In a double-beam photometer one reference cell stands in a holder below the deck. The deck's opening round it has to be closed, yet users must get at the holder without tools. Sizes are in mm from the cell's centre and the deck's surface.

- The opening is 35 wide and 38 deep, centred on the cell.
- Round it the deck has a rebate 1.5 deep, from x = -63 to 23 and back to y = 22, with 2 mm corners. Its front edge is an arc of 81 radius about (-30, -109).
- The cell is 12.5 square and stands 8.5 above the deck. It is pushed straight down through the cover.
- The holder's square mouth is 18.4 wide, 4.5 below the deck.
- The closed lid has a baffle at y = 24.1.
- A sleeve may catch whatever stands up, with 20 N.
- Water, samples and 70% ethanol get on it.
- Yearly need: 3,000.

The cover only has to lie in place and lift out, so it is a loose plate, 1.8 mm thick, with 0.3 mm of play round its edge. The rebate keeps it from sliding. It is injection moulded in PC-ABS, which gives plate, hole and tab in one shot.

The hole for the cell is 16 mm square, 1.75 mm wider than the cell on each side. It is also narrower than the holder's 18.4 mm mouth. A cell that passes the hole therefore always enters the mouth, and drips from the hole's edge fall into it too.

A tab 27 mm wide stands 6.2 mm above the plate for finger and thumb. It lies about 12 mm behind the cell, so the cover can be lifted off over a cell that is still in place. The closed lid's baffle stands about 4 mm behind it.

If a sleeve catches the tab's top with 20 N, its 2 mm thick root sees 20 x 6.2 / 18 mm³ = 7 MPa, which is little for this plastic.

The part in FreeCAD (millimetres):

```python
"""Reference cover.

x and y count from the housing's front left corner, so the cell's centre is at REFERENCE.
z = 0 is the plate's underside, 1.5 below the deck's surface.
"""

import math

import FreeCAD as App
import Part
from FreeCAD import Vector

CENTRE = CX, CY = 256, 146
RIM_R = 80
REFERENCE = (286, 255)
COVER_X = (223, 309)
COVER_Y = 277


def rect(x0, x1, y0, y1, height, r):
    """A plate on z = 0 with its upright edges rounded to r."""
    box = Part.makeBox(x1 - x0, y1 - y0, height, Vector(x0, y0, 0))
    upright = [e for e in box.Edges if e.BoundBox.ZLength > height / 2]
    return box.makeFillet(r, upright)


def outline(x0, x1, y0, y1, z):
    return Part.makePolygon([
        Vector(x0, y0, z),
        Vector(x1, y0, z),
        Vector(x1, y1, z),
        Vector(x0, y1, z),
        Vector(x0, y0, z),
    ])


def pull(x0, x1, y0, y1, root, tip, draft):
    """Extrudes a rectangle from the height root, narrowing to the height tip."""
    d = (tip - root) * math.tan(math.radians(draft))
    return Part.makeLoft([
        outline(x0, x1, y0, y1, root),
        outline(x0 + d, x1 - d, y0 + d, y1 - d, tip),
    ], True, True)


def cover_plate(inset, height):
    plate = rect(COVER_X[0] + inset, COVER_X[1] - inset, CY, COVER_Y - inset, height, 2)
    rim = Part.makeCylinder(RIM_R + 1 + inset, height + 2, Vector(CX, CY, -1))
    return plate.cut(rim)


x, y = REFERENCE
cover = cover_plate(0.3, 1.8)
cover = cover.cut(rect(x - 8, x + 8, y - 8, y + 8, 2, 1))

tab = pull(254, 281, COVER_Y - 4, COVER_Y - 2, 1.8, 8, 2)
top_ends = [e for e in tab.Edges if e.BoundBox.ZMin > 7.9 and e.BoundBox.XLength < 0.1]
tab = tab.makeFillet(4, top_ends)

result = cover.fuse(tab).removeSplitter()
Part.show(result)
```
